Equipment without rack ears, 45 kg in all and spread evenly, has to be carried in a 19-inch wall cabinet that has front posts only. Measure from the rack's centreline, the lower edge of the 2U panel space and the posts' front faces. The M6 screws, with 12 mm washers, sit at 232.55 mm to either side, 5.95 and 82.15 mm up; the posts' inner edges are at 225 mm. The panel space is 482.6 x 88.1 mm, and the next unit begins 0.4 mm below it. Behind the posts there is 350 mm of room. The equipment is up to 250 mm deep and 65 mm high, slides on from the front, is strapped down, needs air from below and must not slip off sideways. Hands reach its rear from the side. The air is dry, the colour black, the mass limit 3 kg. 4,000 are needed a year, without dedicated tooling or joining work.

The lower screws decide the sheet. With a 300 mm shelf, 45 kg and the shelf's own weight make about 72 N m at the posts, or 475 N in each lower screw. That bends the ear beside the washer to about 330 MPa in 2 mm sheet, so I use S355MC, which yields at 355.

One blank, turret-punched and folded six times, needs no joining or special tools; powder coat makes it black. The side walls fold up to hold the equipment in and slope down to 21 mm above the deck at the rear, for hands. A 10 mm heel of each wall runs down beside the ear, because the lower screw sits below the deck. Round-ended reliefs free the deck from it.

Lips 14 mm deep stiffen the deck's front and rear edges and end 2 mm above the panel's lower edge. The walls are 444 mm apart outside, which keeps the 9 x 7 mm ear slots two thicknesses from their bends. Fifteen 50 x 6 mm slots pass air and straps.

CAD program (FreeCAD, mm):

```python
"""Shelf. x = 0 is the rack's centreline, z = 0 the panel's lower edge.

The posts' front faces are at y = 148, behind the ears; the free end is at y = -150.
"""

import math

import FreeCAD as App
import Part
from FreeCAD import Vector

T = 2
BEND_R = 2                      # inside, on all bends; no tighter than the sheet is thick
BEND = BEND_R + T               # outside
CORNER_R = 3
PANEL_W = 482.6
PANEL_H = 88.1
HOLE_SPAN = 465.1
HOLE_RISE = 76.2
SLOT_L, SLOT_W = 9, 7           # ends two thicknesses from the ear's bend
WIDTH = 444                     # over the walls; keeps the ear slots off the brake's die
DEPTH = 300
DECK_Z = 16
WALL_LEVEL = 100                # the wall keeps its full height this far behind the ear's face
WALL_END_Z = 37                 # top of the wall at the free end
HEEL = 10                       # strip of wall that runs down beside the ear and braces the lower screw
FRONT_RELIEF = 10               # frees the heel from the deck; its round ends spread the stress
REAR_RELIEF = 3                 # frees the rear lip from the wall
LIP_H = 14                      # stiffens the deck, and lets the holes be punched before folding
REAR_LIP_L = WIDTH - 2 * T
FRONT_LIP_L = 399               # leaves the parting tool's width to the heels in the blank
HANG_D, HANG_SPAN = 4, 390      # holes in the rear lip
VENT_L, VENT_W, VENT_ANGLE = 50, 6, 45
VENT_PITCH, VENT_COLUMNS, VENT_ROWS = 70, 5, 3
DECK_X = WIDTH / 2 - BEND
EAR_X = WIDTH / 2 + BEND_R
EAR_Y = DEPTH / 2 - BEND
HEEL_Y = EAR_Y - HEEL
FRONT_Y = HEEL_Y - FRONT_RELIEF
FRONT_LIP_Y = FRONT_Y + FRONT_RELIEF / 2
REAR_Y = BEND - DEPTH / 2
WALL_Z = DECK_Z + BEND_R
LIP_Z = DECK_Z - BEND
MIDDLE_Y = (FRONT_LIP_Y + REAR_Y) / 2
WALL_END_Y = REAR_Y + REAR_RELIEF
WALL_KNEE_Y = DEPTH / 2 - WALL_LEVEL
HANG_Z = LIP_Z - 2 * T - HANG_D / 2             # two thicknesses from the bend


def make_bend(start, along, toward, length):
    """A quarter bend about the line from `start`; it begins on the side `toward` and turns right-handed."""
    across = along.cross(toward)
    middle = (toward + across) * math.sqrt(0.5)
    section = Part.Wire([
        Part.Arc(start + toward * BEND, start + middle * BEND, start + across * BEND).toShape(),
        Part.makeLine(start + across * BEND, start + across * BEND_R),
        Part.Arc(start + across * BEND_R, start + middle * BEND_R, start + toward * BEND_R).toShape(),
        Part.makeLine(start + toward * BEND_R, start + toward * BEND),
    ])
    return Part.Face(section).extrude(along * length)


def make_slot(length, width):
    """A cutter as thick as the sheet, lying along x on the XY plane; `length` is over the round ends."""
    x, r = (length - width) / 2, width / 2
    outline = Part.Wire([
        Part.makeLine(Vector(-x, -r, 0), Vector(x, -r, 0)),
        Part.Arc(Vector(x, -r, 0), Vector(x + r, 0, 0), Vector(x, r, 0)).toShape(),
        Part.makeLine(Vector(x, r, 0), Vector(-x, r, 0)),
        Part.Arc(Vector(-x, r, 0), Vector(-x - r, 0, 0), Vector(-x, -r, 0)).toShape(),
    ])
    return Part.Face(outline).extrude(Vector(0, 0, T))


def round_corners(shape, points):
    """Round the edges whose middles are nearest to `points`."""
    edges = [min(shape.Edges, key=lambda e: e.CenterOfMass.distanceToPoint(p)) for p in points]
    return shape.makeFillet(CORNER_R, edges)


# Side wall with its heel, folded up
wall_end = Vector(WIDTH / 2 - T / 2, WALL_END_Y, WALL_END_Z)
heel_end = Vector(WIDTH / 2 - T / 2, HEEL_Y, 0)
wall_outline = Part.makePolygon([
    Vector(WIDTH / 2, y, z)
    for y, z in [
        (HEEL_Y, WALL_Z),
        (HEEL_Y, 0),
        (EAR_Y, 0),
        (EAR_Y, PANEL_H),
        (WALL_KNEE_Y, PANEL_H),
        (WALL_END_Y, WALL_END_Z),
        (WALL_END_Y, WALL_Z),
        (FRONT_Y, WALL_Z),
    ]
])
wall_relief = Part.Arc(
    Vector(WIDTH / 2, FRONT_Y, WALL_Z),
    Vector(WIDTH / 2, FRONT_LIP_Y, WALL_Z + FRONT_RELIEF / 2),
    Vector(WIDTH / 2, HEEL_Y, WALL_Z),
).toShape()
wall = Part.Face(Part.Wire(wall_outline.Edges + [wall_relief])).extrude(Vector(-T, 0, 0))
wall = round_corners(wall, [wall_end, heel_end])
wall_bend = make_bend(
    Vector(DECK_X, FRONT_Y, WALL_Z), Vector(0, -1, 0), Vector(0, 0, -1), FRONT_Y - WALL_END_Y
)

# Ear, folded out from the wall
ear = Part.makeBox(PANEL_W / 2 - EAR_X, T, PANEL_H, Vector(EAR_X, DEPTH / 2 - T, 0))
ear = round_corners(ear, [Vector(PANEL_W / 2, DEPTH / 2 - T / 2, z) for z in (0, PANEL_H)])
ear_slot = make_slot(SLOT_L, SLOT_W).rotated(Vector(0, 0, 0), Vector(1, 0, 0), 90)
for z in ((PANEL_H - HOLE_RISE) / 2, (PANEL_H + HOLE_RISE) / 2):
    ear = ear.cut(ear_slot.translated(Vector(HOLE_SPAN / 2, DEPTH / 2, z)))
ear_bend = make_bend(Vector(EAR_X, EAR_Y, 0), Vector(0, 0, 1), Vector(0, 1, 0), PANEL_H)
side = wall.multiFuse([wall_bend, ear_bend, ear])

# Deck with its vents and the round ends of the reliefs
relief_x = FRONT_LIP_L / 2 + FRONT_RELIEF / 2
relief_mid = FRONT_RELIEF / 2 * math.sqrt(0.5)
deck_outline = Part.Wire([
    Part.makeLine(Vector(0, REAR_Y, DECK_Z), Vector(DECK_X, REAR_Y, DECK_Z)),
    Part.Arc(
        Vector(DECK_X, REAR_Y, DECK_Z),
        Vector(DECK_X - REAR_RELIEF / 2, REAR_Y + REAR_RELIEF / 2, DECK_Z),
        Vector(DECK_X, WALL_END_Y, DECK_Z),
    ).toShape(),
    Part.makeLine(Vector(DECK_X, WALL_END_Y, DECK_Z), Vector(DECK_X, FRONT_Y, DECK_Z)),
    Part.makeLine(Vector(DECK_X, FRONT_Y, DECK_Z), Vector(relief_x, FRONT_Y, DECK_Z)),
    Part.Arc(
        Vector(relief_x, FRONT_Y, DECK_Z),
        Vector(relief_x - relief_mid, FRONT_LIP_Y - relief_mid, DECK_Z),
        Vector(FRONT_LIP_L / 2, FRONT_LIP_Y, DECK_Z),
    ).toShape(),
    Part.makeLine(Vector(FRONT_LIP_L / 2, FRONT_LIP_Y, DECK_Z), Vector(0, FRONT_LIP_Y, DECK_Z)),
    Part.makeLine(Vector(0, FRONT_LIP_Y, DECK_Z), Vector(0, REAR_Y, DECK_Z)),
])
half_deck = Part.Face(deck_outline).extrude(Vector(0, 0, -T))
deck = half_deck.fuse(half_deck.mirror(Vector(0, 0, 0), Vector(1, 0, 0))).removeSplitter()
vent = make_slot(VENT_L, VENT_W).rotated(Vector(0, 0, 0), Vector(0, 0, 1), VENT_ANGLE)
vents = [
    vent.translated(Vector(
        (column - (VENT_COLUMNS - 1) / 2) * VENT_PITCH,
        MIDDLE_Y + (row - (VENT_ROWS - 1) / 2) * VENT_PITCH,
        DECK_Z - T,
    ))
    for column in range(VENT_COLUMNS)
    for row in range(VENT_ROWS)
]
deck = deck.cut(vents)

# Rear lip, folded down
rear_lip = Part.makeBox(
    REAR_LIP_L, T, LIP_H - BEND, Vector(-REAR_LIP_L / 2, REAR_Y - BEND, DECK_Z - LIP_H)
)
rear_lip = round_corners(
    rear_lip,
    [Vector(x, REAR_Y - BEND + T / 2, DECK_Z - LIP_H) for x in (-REAR_LIP_L / 2, REAR_LIP_L / 2)],
)
for x in (-HANG_SPAN / 2, HANG_SPAN / 2):
    rear_lip = rear_lip.cut(
        Part.makeCylinder(HANG_D / 2, T, Vector(x, REAR_Y - BEND, HANG_Z), Vector(0, 1, 0))
    )
rear_bend = make_bend(
    Vector(-REAR_LIP_L / 2, REAR_Y, LIP_Z), Vector(1, 0, 0), Vector(0, 0, 1), REAR_LIP_L
)

# Front lip, folded down
front_lip = Part.makeBox(
    FRONT_LIP_L, T, LIP_H - BEND, Vector(-FRONT_LIP_L / 2, FRONT_LIP_Y + BEND - T, DECK_Z - LIP_H)
)
front_lip = round_corners(
    front_lip,
    [Vector(x, FRONT_LIP_Y + BEND - T / 2, DECK_Z - LIP_H) for x in (-FRONT_LIP_L / 2, FRONT_LIP_L / 2)],
)
front_bend = make_bend(
    Vector(FRONT_LIP_L / 2, FRONT_LIP_Y, LIP_Z), Vector(-1, 0, 0), Vector(0, 0, 1), FRONT_LIP_L
)

result = deck.multiFuse([
    side,
    side.mirror(Vector(0, 0, 0), Vector(1, 0, 0)),
    rear_bend,
    rear_lip,
    front_bend,
    front_lip,
]).removeSplitter()
Part.show(result)
```
